- Table-top holder for the knob board of a robotic hand. Students turn and lean on ten knobs, and tug at the cables.
- Board: 104 x 66 x 1.6 mm, 3 mm corner radii, 3.2 mm holes on 96 x 58.
- From the board's centre, knobs stand at x = 0, ±18 and ±36, in rows at y = ±11.5. Their soldered pins come through within 5 mm of each knob's x, and need a few millimetres below the board.
- Two bundles of seven 1.5 mm wires leave over the back edge, centred near x = -2 and x = 23. They must be held so that a pull does not reach their plugs.
- The clamp for them exists: 42 x 18 x 3 mm, two 3.2 mm holes on its middle line, 8 mm apart in the direction of the wires, for 2.9 x 9.5 thread-forming screws. The board takes the same screws.
- 100 a year, indoors.

The board must not flex under a hand, and its cables need an anchor. The tray is a shallow ABS box, filament printed standing on its floor, with no supports.

Floor and walls are 2 mm, with 0.5 mm of play round the board. Four 7 mm bosses hold the board 9 mm above the table, which clears the pins and lets a 9.5 mm screw reach in 7.9 mm. The walls end level with the board's top and protect its edge.

Screws at the corners alone would let the middle sag under the knobs. Four posts, 4 mm thick, stand under the board between the two rows, at x = ±9 and ±27, midway between the knobs and so clear of their pins.

A shelf at the back, 42 mm wide like the clamp, lies level with the board's top. A 6 mm rib between the bundles takes the clamp's screws. It is 1.3 mm high, so the clamp squeezes the 1.5 mm wires by 0.2 mm before it lands.

The model, in CadQuery:

```python
"""Control tray."""

import cadquery as cq

BOSS_D = 6
LEAD_IN = 0.5
WINDOW_PLAY = 0.5
CLAMP_SIZE = (42, 18, 3)
CLAMP_R = 5
CLAMP_SCREW_PITCH = 8
COMB_BOSS_W = 6
ROOT_L, THUMB_ROOT_L = 23, 20
LONG_FIRST, SHORT_FIRST, LONG_MIDDLE, SHORT_MIDDLE = 40, 30, 39, 30
DIGITS = {
    "little": dict(pivot=(-43, 71), lean=-19, roll=0, lengths=(ROOT_L, SHORT_FIRST, SHORT_MIDDLE), tip="Slim", wound=0, shut=167, swing=(-12, 18)),
    "ring": dict(pivot=(-21, 81), lean=-7, roll=-4, lengths=(ROOT_L, LONG_FIRST, SHORT_MIDDLE), tip="Slim", wound=0, shut=175, swing=(-15, 15)),
    "middle": dict(pivot=(0, 87), lean=10, roll=5, lengths=(ROOT_L, LONG_FIRST, LONG_MIDDLE), tip="Broad", wound=28, shut=172, swing=(-15, 15)),
    "index": dict(pivot=(22, 85), lean=19, roll=17, lengths=(ROOT_L, SHORT_FIRST, LONG_MIDDLE), tip="Broad", wound=38, shut=156, swing=(-15, 15)),
    "thumb": dict(pivot=(38, 46), lean=108, roll=-6, lengths=(THUMB_ROOT_L, SHORT_FIRST), tip="Slim", wound=88, shut=114, swing=(-63, 27)),
}
PILOT_29 = 2.3
PCB_T = 1.6
CONTROL_SIZE = (104, 66)
CONTROL_HOLES = (96, 58)
CONTROL_R, CONTROL_Z, TRAY_FLOOR, TRAY_WALL, TRAY_POST_D = 3, 9, 2, 2, 4
POT_PITCH = (18, 23)
SHELF_AT, SHELF_GAP = (10.5, 51), 1.3  # on this shelf of the tray a clamp grips both bundles

length, width = (size + 2 * WINDOW_PLAY for size in CONTROL_SIZE)
height = CONTROL_Z + PCB_T

shelf = (
    cq.Workplane("XY", origin=(SHELF_AT[0], SHELF_AT[1] + CLAMP_SIZE[1] / 2 - SHELF_AT[1] / 2, 0))
    .rect(CLAMP_SIZE[0], SHELF_AT[1])
    .extrude(height)
    .edges("|Z")
    .fillet(CLAMP_R)
)
tray = (
    cq.Workplane("XY")
    .rect(length + 2 * TRAY_WALL, width + 2 * TRAY_WALL)
    .extrude(height)
    .edges("|Z")
    .fillet(CONTROL_R + WINDOW_PLAY + TRAY_WALL)
    .union(shelf)
    .faces("<Z")
    .edges()
    .chamfer(LEAD_IN)
)

comb_boss = (
    cq.Workplane("XY", origin=(*SHELF_AT, height))
    .rect(COMB_BOSS_W, CLAMP_SIZE[1] - 2)
    .extrude(SHELF_GAP)
)
tray = (
    tray.union(comb_boss)
    .faces(">Z")
    .workplane(origin=(*SHELF_AT, 0))
    .rarray(1, CLAMP_SCREW_PITCH, 1, 2)
    .hole(PILOT_29)
)

pocket = (
    cq.Workplane("XY", origin=(0, 0, TRAY_FLOOR))
    .rect(length, width)
    .extrude(CONTROL_Z)
    .edges("|Z")
    .fillet(CONTROL_R + WINDOW_PLAY)
)
bosses = cq.Workplane("XY").rarray(*CONTROL_HOLES, 2, 2).circle(BOSS_D / 2 + LEAD_IN).extrude(CONTROL_Z)
pilots = cq.Workplane("XY").rarray(*CONTROL_HOLES, 2, 2).circle(PILOT_29 / 2).extrude(CONTROL_Z)
# posts under the board, where a hand presses on the knobs
posts = cq.Workplane("XY").rarray(POT_PITCH[0], 1, len(DIGITS) - 1, 1).circle(TRAY_POST_D / 2).extrude(CONTROL_Z)

result = tray.cut(pocket).union(bosses).cut(pilots).union(posts)
```
